- Holds two antennas behind a quadcopter's body, where crashes and vibration reach them.
- Datum: body centreline, y toward the tail, z from the rear deck's top face.
- Support: two posts at (±11.5, 108), from z = 0 to 23. Each is knurled and 6 mm across for 6 mm at either end, and waisted to 4.8 mm between. They are open at the top until the top plate goes on. The deck ends at y = 112.
- Video antenna: 138 mm long, leaning 30 degrees back. It screws to a jack with a 6.35 mm thread and a hexagonal flange, 8 mm across flats and 3 mm thick, which must not turn.
- Control antenna: a T, 146 mm across, lying crosswise. Its hub is 4.6 mm thick and 29 mm long, with 3.2 mm boots beyond and a 3.2 mm stem forward.
- With the jack they weigh about 16 g.
- Ground is at z = -14.6. Propeller tips pass 39 mm from the centreline, at about z = 34.
- 2,000 a year; antennas are replaced in the field.

The load is tiny but the knocks are not, so the mount is one soft piece moulded in TPU.

Two sleeves, 13 mm long with a 5.8 mm bore, stretch over the posts' upper knurls and grip there for 6 mm; below, they stand clear of the waist. They need no screws, and a flared mouth starts them.

From there two 5 mm wide legs run back and down. Between them a sloping pad sets the video antenna's 30 degree lean. It is 3 mm thick under the jack's nut, and a pocket beneath holds the flange's flats against turning.

At the bottom a bar 33 mm long carries the T antenna in a trough open below. The trough's mouth is 1 mm narrower than the antenna, so it snaps in and pulls out by hand. Shoulders at both ends of the hub stop it sliding sideways. The bar stays about 3 mm off the ground.

The part in CadQuery (millimetres):

```python
"""Tail mount, as fitted; z = 0 is the ground here, and the rear deck's top face lies at z = 14.65. TPU 95 A. Its sleeves stretch over the knurls of the tail standoffs: about 60 N pushes them on, and they carry 0.2 N."""

import math
import cadquery as cq

BUTTON_H = 1.65
PLATE_T = 3
ARM_T = 7
BAY_H = 23
BELLY_Z = BUTTON_H
ARM_Z = BELLY_Z + PLATE_T
DECK_Z = ARM_Z + ARM_T
BAY_Z = DECK_Z + PLATE_T
TOP_Z = BAY_Z + BAY_H
TAIL_POST = (11.5, 108)
POST_D = 6
ANTENNA_LEAN, SMA_AT = 30, (0, 120.5, BAY_Z + 16)
SMA_AF = 8
SMA_FLANGE = 3
SMA_HOLE = 6.5
MOUNT_SLEEVE_D, MOUNT_SLEEVE_H, MOUNT_GRIP = 9.2, 13, 0.2
MOUNT_W, MOUNT_PAD_T, MOUNT_PAD_FROM, MOUNT_PAD_TO, MOUNT_KNEE, MOUNT_LEG_W, MOUNT_LEG_T = 27, 3, -9, 6, 11, 5, 5.5
DIPOLE_Y = 131
DIPOLE_Z = BELLY_Z + 5.5
DIPOLE_HUB_D = 4.6
DIPOLE_HUB_L = 29
DIPOLE_BOOT_D = 3.2
CLIP_D, CLIP_L, CLIP_CATCH, CLIP_PLAY = 8.4, 33, 0.5, 0.2


def pair(x, y):
    return [(x, y), (-x, y)] if x else [(x, y)]


def both_sides(half):
    """Corners (x, y) of a whole outline from those of its +x half."""
    return half + [(-x, y) for x, y in reversed(half) if x]


TAIL_POSTS = pair(*TAIL_POST)
MOUNT_PAD = cq.Plane(SMA_AT, (1, 0, 0), (0, math.sin(math.radians(ANTENNA_LEAN)), math.cos(math.radians(ANTENNA_LEAN))))
SLEEVE_Z = TOP_Z - MOUNT_SLEEVE_H


def on_pad(along, up):
    """y and z of a point of the antenna's pad."""
    return MOUNT_PAD.toWorldCoords((0, along, up)).toTuple()[1:]


def jack_room():
    """The SMA jack's hole, and a pocket that holds four flats of its flange against turning"""
    hole = cq.Workplane(MOUNT_PAD).circle(SMA_HOLE / 2).extrude(-MOUNT_PAD_T)
    flat = SMA_AF / 2
    pocket = (
        cq.Workplane(MOUNT_PAD)
        .workplane(offset=-MOUNT_PAD_T)
        .polyline(both_sides([(0, -flat / math.cos(math.radians(30))), (flat, -flat * math.tan(math.radians(30))), (flat, MOUNT_PAD_TO)]))
        .close()
        .extrude(-SMA_FLANGE)
    )
    return hole.union(pocket)


def dipole_room():
    """The T antenna snaps in from below; shoulders hold its hub at both ends, and a fork its stem"""
    across = cq.Workplane("YZ", origin=(0, DIPOLE_Y, DIPOLE_Z))
    stem = cq.Workplane("XZ", origin=(0, DIPOLE_Y, DIPOLE_Z))
    room = (
        stem.circle((DIPOLE_BOOT_D + CLIP_PLAY) / 2)
        .extrude(CLIP_D / 2)
        .union(stem.center(0, -CLIP_D / 4).rect(DIPOLE_BOOT_D + CLIP_PLAY, CLIP_D / 2).extrude(CLIP_D / 2))
    )
    for d, length in ((DIPOLE_HUB_D, DIPOLE_HUB_L + CLIP_PLAY), (DIPOLE_BOOT_D, CLIP_L)):
        mouth = d - 2 * CLIP_CATCH
        room = room.union(across.circle(d / 2).extrude(length / 2, both=True))
        room = room.union(
            across.polyline(both_sides([(mouth / 2, 0), (mouth / 2, -d / 2), (d / 2, -CLIP_D / 2)]))
            .close()
            .extrude(length / 2, both=True)
        )
    return room


knee_y, knee_z = on_pad(MOUNT_KNEE, 0)
inner_y, inner_z = knee_y - MOUNT_LEG_T - 1, knee_z - 3
leg = [(TAIL_POST[1], TOP_Z - 1), on_pad(MOUNT_PAD_FROM, 0), (knee_y, knee_z), (DIPOLE_Y + MOUNT_LEG_T / 2, DIPOLE_Z), (DIPOLE_Y - CLIP_D / 2, DIPOLE_Z),
       (inner_y, inner_z), (TAIL_POST[1] + MOUNT_SLEEVE_D / 2, SLEEVE_Z + 2), (TAIL_POST[1], SLEEVE_Z + 2)]
leg_x = (MOUNT_W - MOUNT_LEG_W) / 2

legs = (
    cq.Workplane("YZ", origin=(MOUNT_W / 2 - MOUNT_LEG_W, 0, 0))
    .polyline(leg)
    .close()
    .extrude(MOUNT_LEG_W)
    .edges(cq.selectors.NearestToPointSelector((leg_x, knee_y, knee_z)))
    .fillet(4)
    .edges(cq.selectors.NearestToPointSelector((leg_x, inner_y, inner_z)))
    .fillet(5)
    .mirror("YZ", union=True)
)
pad = (
    cq.Workplane(MOUNT_PAD)
    .center(0, (MOUNT_PAD_FROM + MOUNT_PAD_TO) / 2)
    .rect(MOUNT_W - MOUNT_LEG_W, MOUNT_PAD_TO - MOUNT_PAD_FROM)
    .extrude(-MOUNT_PAD_T - SMA_FLANGE)
)
clip = cq.Workplane("YZ", origin=(0, DIPOLE_Y, DIPOLE_Z)).circle(CLIP_D / 2).extrude(CLIP_L / 2, both=True)

posts = cq.Workplane("XY", origin=(0, 0, SLEEVE_Z)).pushPoints(TAIL_POSTS)
sleeves = posts.circle(MOUNT_SLEEVE_D / 2).extrude(MOUNT_SLEEVE_H)
bores = posts.circle((POST_D - MOUNT_GRIP) / 2).extrude(MOUNT_SLEEVE_H)
lead_in = cq.Solid.makeCone(POST_D / 2 + 0.5, POST_D / 2 - 0.5, 1)

mount = legs.union(pad).union(clip).union(sleeves).cut(bores)
for x, y in TAIL_POSTS:
    mount = mount.cut(cq.Workplane(obj=lead_in.translate(cq.Vector(x, y, SLEEVE_Z))))

result = mount.cut(jack_room()).cut(dipole_room())
```
